With its cover open, a switch must not be closable by pushing its mechanism. A sprung lock on the side wall holds the drive pin at OFF, and the shut cover moves it clear. Measure from the lock's pivot: x along the wall, z up.

- Pivot: a 9.8 mm shoulder, with 3.2 mm of length free for the lock.
- The 8 mm drive pin rests at (-21, 21). It leaves OFF up and to the left at 45 degrees, on a 41 mm radius.
- The shut cover's underside is at z 49.5.
- A spring of 5.4 mm bore, 2 N/mm, pushes towards -x at z 14, with 16 N when the cover is shut and it spans x 7 to 25.
- A fixed edge at z 7, x 25 to 37, can limit the swing.
- Hold a 200 N push on the pin.
- If the cover was opened at ON, let the pin return to OFF.
- Make 1,500 a year for indoor use.

The lock should hold the pin without relying on its spring. The pin leaves OFF on a line that runs straight out from the pivot, so the tooth is set square across that line. The push then passes through the pivot and has almost no turning effect.

The tooth catches the pin after about 1.3 mm. At 200 N its 8 x 3 mm arm carries 200 x 9 mm = 1.8 N m, or about 65 MPa with the direct pull. S235 is ample. The tooth's back is sloped, so a pin returning from ON pushes the lock aside.

A long tail meets the cover 52 mm along from the pivot. Shutting the cover turns the lock 15 degrees and swings the tooth clear. It costs the cover only 16 N x 14 / 52 = 4.3 N.

A heel 34 mm long meets the fixed edge when the cover is open, and a 4 mm spur locates the spring. All of this is one flat profile, laser cut from 3 mm plate, tumbled and zinc plated.

The model, in OpenSCAD:

```openscad
// Bail lock, laid flat: the pivot is the origin and y is the brief's z.
// Drawn as it stands with the cover shut.

$fn = 96;

SHEET = 1.5;
PLATE = 3;
PIVOT_D = 10;
TOP = 191;
CEILING = TOP - SHEET;
LATCH_W = 14;
SPUR_ARM = 14;
SPUR_W = 4;
HEEL_L = 34;
AXIS_Z = 132;
SWING = 45;
BAIL_LOCK_Z = AXIS_Z + 8;  // in line with the drive pin's way out of OFF
BAIL_LOCK_SWING = 15;

w = LATCH_W / 2;
tip = [52, CEILING - BAIL_LOCK_Z - 5];
eps = 0.1;

function xy(c) = [c[0], c[1]];
function unit(v) = v / norm(v);

// The arc of radius r that rounds corner p between its neighbours a and b.
function arc(a, p, b, r, steps = 24) =
    let (
        u = unit(a - p),
        v = unit(b - p),
        half = acos(u * v) / 2,
        centre = p + unit(u + v) * r / sin(half),
        first = p + u * r / tan(half) - centre,
        start = atan2(first[1], first[0]),
        sweep = -sign(cross(u, v)) * (180 - 2 * half)
    )
    [for (i = [0:steps])
        let (t = start + sweep * i / steps)
        centre + r * [cos(t), sin(t)]];

// A polygon of [x, y] and rounded [x, y, radius] corners.
module outline(corners) {
    n = len(corners);
    polygon([for (i = [0:n - 1])
        let (c = corners[i])
        each len(c) == 3
            ? arc(xy(corners[(i + n - 1) % n]), xy(c), xy(corners[(i + 1) % n]), c[2])
            : [c]]);
}

module profile() {
    circle(9.5);
    outline([[-w, 0], [w, 0], [w, 34], [0, 34], [-10, 19]]);
    hull()
        for (end = [[2, 30], tip])
            translate(end) circle(d = 10);
    // the tooth; its sloped back lets the pin return from ON
    rotate(SWING - BAIL_LOCK_SWING)
        outline([[0, 0], [13, 20], [13, 48, 2], [6, 48, 2], [-3, 37.5, 1],
                 [-3, 35, 0.5], [5, 35, 1], [5, 24, 1], [0, 19]]);
    rotate(-BAIL_LOCK_SWING)
        square([HEEL_L, SPUR_ARM - w]);
    translate([w, SPUR_ARM])
        square([8, SPUR_W], center = true);
}

difference() {
    linear_extrude(PLATE) profile();
    translate([0, 0, -eps]) cylinder(d = PIVOT_D, h = PLATE + 2 * eps);
}
```
